- Passes the vibration of seven lute strings to the soundboard and ends their sounding length at the tail side.
- Stands on a flat area of the soundboard about 60 mm wide. The player must be able to shift it lengthwise by hand to true the octave.
- Datum: the sounding point on the centre line, with y toward the nut and z into the soundboard. The strings bear there 4.7 mm above the board.
- Steel strings of 0.18 to 0.45 mm lie at x = -13.1, -10.7, -8.2, 0, 2.5, 10.7 and 13.1 mm.
- They fall away by 0.9° toward the nut and 4.3° toward the tail.
- Together they pull up to 350 N and press down with 33 N.
- 300 a year.

Because it must shift by hand, nothing fastens it but the strings. The unequal angles push it toward the nut with 350 x (cos 0.9° - cos 4.3°) = 0.9 N. Friction at 0.3 under 33 N resists about 10 N.

It is maple, hard under steel strings, and routed from strip. The foot is 50 x 5 mm and presses on the board with 0.13 MPa. Above 3.5 mm, both sides slope in at 30 degrees to a crest 2.7 mm wide, which saves mass where the strings drive it.

The height is 5.5 mm, with 60 degree vee notches 0.8 mm deep at the front edge. The notches fall 3 degrees toward the tail. Each string then bends by 3.9 degrees at the front edge and only 1.3 at the rear, so it sounds from the front. The bridge has to go in with that edge toward the nut.

The model, in FreeCAD:

```python
"""Bridge. The origin is the middle of the foot, with y toward the nut and z into the soundboard; the sounding point lies at (0, 1.8, -4.7)."""

from math import radians, sqrt, tan
import FreeCAD as App
import Part
from FreeCAD import Vector

STRING_X = [-16, -13, -10, 0, 3, 13, 16]
BRIDGE_SPREAD = 0.82  # the strings close up from the tailpiece toward the nut
NOTCH = 0.8  # depth of the 60 degree vee notches in the bridge
BRIDGE_L, BRIDGE_T, BRIDGE_H, BRIDGE_FOOT, BRIDGE_BEVEL = 50, 5, 5.5, 3.5, 30
BRIDGE_FALL = 3  # its notches fall toward the tail, in degrees, so that the strings bear on their front edge

BRIDGE_X = [x * BRIDGE_SPREAD for x in STRING_X]


def bridge_half(height):
    """Half the bridge's thickness at a height on its bevel."""
    return BRIDGE_T / 2 - (height - BRIDGE_FOOT) * tan(radians(BRIDGE_BEVEL))


BRIDGE_EDGE = bridge_half(BRIDGE_H - NOTCH)

# A strip, crest down
right = [(BRIDGE_T / 2, 0), (BRIDGE_T / 2, -BRIDGE_FOOT), (bridge_half(BRIDGE_H), -BRIDGE_H)]
outline = [(-y, z) for y, z in right] + right[::-1]
points = [Vector(-BRIDGE_L / 2, y, z) for y, z in outline]
strip = Part.Face(Part.makePolygon(points + points[:1])).extrude(Vector(BRIDGE_L, 0, 0))

# A vee notch for each string, its root through the front edge
points = [
    Vector(x, -2 * BRIDGE_T, z)
    for x, z in [(0, 0), (-NOTCH * sqrt(3) / 2, -1.5 * NOTCH), (NOTCH * sqrt(3) / 2, -1.5 * NOTCH)]
]
vee = Part.Face(Part.makePolygon(points + points[:1])).extrude(Vector(0, 4 * BRIDGE_T, 0))
vee.Placement = App.Placement(
    Vector(0, BRIDGE_EDGE, NOTCH - BRIDGE_H), App.Rotation(Vector(1, 0, 0), -BRIDGE_FALL)
)

for x in BRIDGE_X:
    strip = strip.cut(vee.translated(Vector(x, 0, 0)))

result = strip
Part.show(result)
```
